Two upright plates carry the wrist of a palletizing robot, one on each side of the forearm's end. Measure from the pivot axis, x ahead. Each plate holds a 6010 bearing (80 mm outside, 16 mm wide) under a cap with a 2.5 mm spigot, a 0.5 mm shim and four M6 screws on a 100 mm circle. The worst load on one bearing is 15 kN. Between the plates a floor, 184 mm long and centred at x 275, carries the tool drive, with a 12.7 mm cross wall at each end of it; all are welded in, and the walls are 144 mm high. Inside, each plate takes a cable clamp with two M6 screws at x 119 and 157, 36 mm above the pivot. Outside, the near plate needs two M8 threads by its top edge for a second valve: one at x 290, 62 mm above the pivot, and one at x 345, 48 mm above it. Yearly need: 240.

The plate is at once a bearing housing and the side of a welded box, so I cut it by plasma from 19.05 mm S235. That thickness just holds the 16 mm bearing, the shim and the cap's spigot, so the seat is a plain through bore with no step.

The plate is 144 mm high, like the walls, and ends at x 380, flush with the front one. At the pivot it is rounded to 72 mm, which leaves 32 mm of steel round the bearing. The seat is bored to 79.98 mm after the wrist is welded, because the heat would spoil an earlier bore.

One piece serves both sides. For that the clamp's threads are there twice, above and below the middle, and whichever pair ends up on top is used. The M8 threads sit near one edge and stay idle on the far plate. Clamp and valve threads are blind, so no dust gets through them. The outline's edges are broken by 0.5 mm.

The part in build123d (millimetres):

```python
"""Wrist side, drawn as the far plate: the origin is on the pivot axis in the inner face, x ahead, y up, z outward.
The near plate is the same piece turned over about x, which brings the M8 threads to its top edge."""

import math
from build123d import *

PLATE_13 = 12.7
PLATE_19 = 19.05
LEAD = 0.8  # lead-in chamfers
EDGE_BREAK = 0.5  # on the open cut edges of pieces that are too large to tumble
PITCH = {3: 0.5, 4: 0.7, 5: 0.8, 6: 1, 8: 1.25, 10: 1.5, 12: 1.75, 16: 2}
TAP_DRILL = {3: 2.5, 4: 3.3, 5: 4.2, 6: 5, 8: 6.8, 10: 8.5, 12: 10.2, 16: 14}
PRESS = 0.02  # off a hole that grips a dowel or a bearing
TOOL_AHEAD = 275
LANES = {"elbow power": (13, 14, -4), "elbow encoder": (7, 14, 8), "tool power": (10, -11, -6), "tool encoder": (7, -8, 4), "valves": (7, 1, 4), "air": (10, 0, -6),
         "waist power": (12, 3, -18), "waist encoder": (7, -8, -17), "shoulder power": (13, 5, 17), "shoulder encoder": (7, -7, 15)}
CLAMP_EAR = 7
ARM_LINES, ARM_LINES_MIDDLE = ("elbow power", "elbow encoder", "tool power", "tool encoder", "valves", "air"), 2
CLAMPS = {"Arm": ((46, 30), [(d, u - ARM_LINES_MIDDLE, v) for d, u, v in map(LANES.get, ARM_LINES)]), "Wrist": ((24, 15), [(10, -4.5, 0), (7, 5.5, 0)])}
CLAMP_HOLES = {kind: (-across / 2 - CLAMP_EAR, across / 2 + CLAMP_EAR) for kind, ((across, _), _) in CLAMPS.items()}
WRIST_CLAMP_X = 138
WRIST_CLAMP_UP = 36
WRIST_H = 144
WRIST_FLOOR_L = 184
WRIST_L = TOOL_AHEAD + WRIST_FLOOR_L / 2 + PLATE_13
WRIST_HOLES = [(345, 48), (290, 62)]  # tapped, for a second valve
WRIST_BEARING = (50, 80, 16)  # 6010
CAP_CIRCLE = 100
LOW = (Align.CENTER, Align.CENTER, Align.MIN)


def polar(radius, angle):
    return radius * math.cos(math.radians(angle)), radius * math.sin(math.radians(angle))


def around(circle, count, first=0):
    return [polar(circle / 2, first + 360 * k / count) for k in range(count)]


def rod(d, z0, z1, at=((0, 0),), mode=Mode.ADD, on=Plane.XY):
    with Locations(*(Location(on) * Pos(x, y, min(z0, z1)) for x, y in at)):
        Cylinder(d / 2, abs(z1 - z0), align=LOW, mode=mode)


def bore(d, z0, z1, at=((0, 0),), on=Plane.XY):
    rod(d, z0, z1, at, Mode.SUBTRACT, on)


def blind_thread(size, mouth, end, at=((0, 0),), on=Plane.XY):
    """A tapped hole whose drill goes three pitches deeper."""
    bore(size, mouth, end, at, on)
    bore(TAP_DRILL[size], end, end + math.copysign(3 * PITCH[size], end - mouth), at, on)


def lead_in(d, z, way=1, at=(0, 0), size=LEAD):
    """The chamfer at the mouth of a bore that opens toward `way`."""
    with Locations(Pos(*at, z - way * size) * Rot(0 if way > 0 else 180, 0, 0)):
        Cone(d / 2, d / 2 + size, size, align=LOW, mode=Mode.SUBTRACT)


def break_edges(*heights):
    """Chamfers the edges that the piece has so far at these heights."""
    chamfer([edge for z in heights for edge in edges().filter_by_position(Axis.Z, z - 0.01, z + 0.01)], EDGE_BREAK)


def slab(x0, x1, y0, y1, z0, z1, mode=Mode.ADD):
    with Locations(((x0 + x1) / 2, (y0 + y1) / 2, (z0 + z1) / 2)):
        Box(abs(x1 - x0), abs(y1 - y0), abs(z1 - z0), mode=mode)


CAP_SCREWS = around(CAP_CIRCLE, 4, 45)

with BuildPart() as part:
    slab(0, WRIST_L, -WRIST_H / 2, WRIST_H / 2, 0, PLATE_19)
    rod(WRIST_H, 0, PLATE_19)
    break_edges(0, PLATE_19)
    bore(WRIST_BEARING[1] - PRESS, 0, PLATE_19)
    lead_in(WRIST_BEARING[1] - PRESS, PLATE_19)
    bore(6, 0, PLATE_19, CAP_SCREWS)
    blind_thread(8, PLATE_19, PLATE_19 - 10, [(x, -up) for x, up in WRIST_HOLES])
    blind_thread(6, 0, 12, [(WRIST_CLAMP_X + u, v) for u in CLAMP_HOLES["Wrist"] for v in (-WRIST_CLAMP_UP, WRIST_CLAMP_UP)])  # twice, so that one piece serves both sides

result = part.part
```
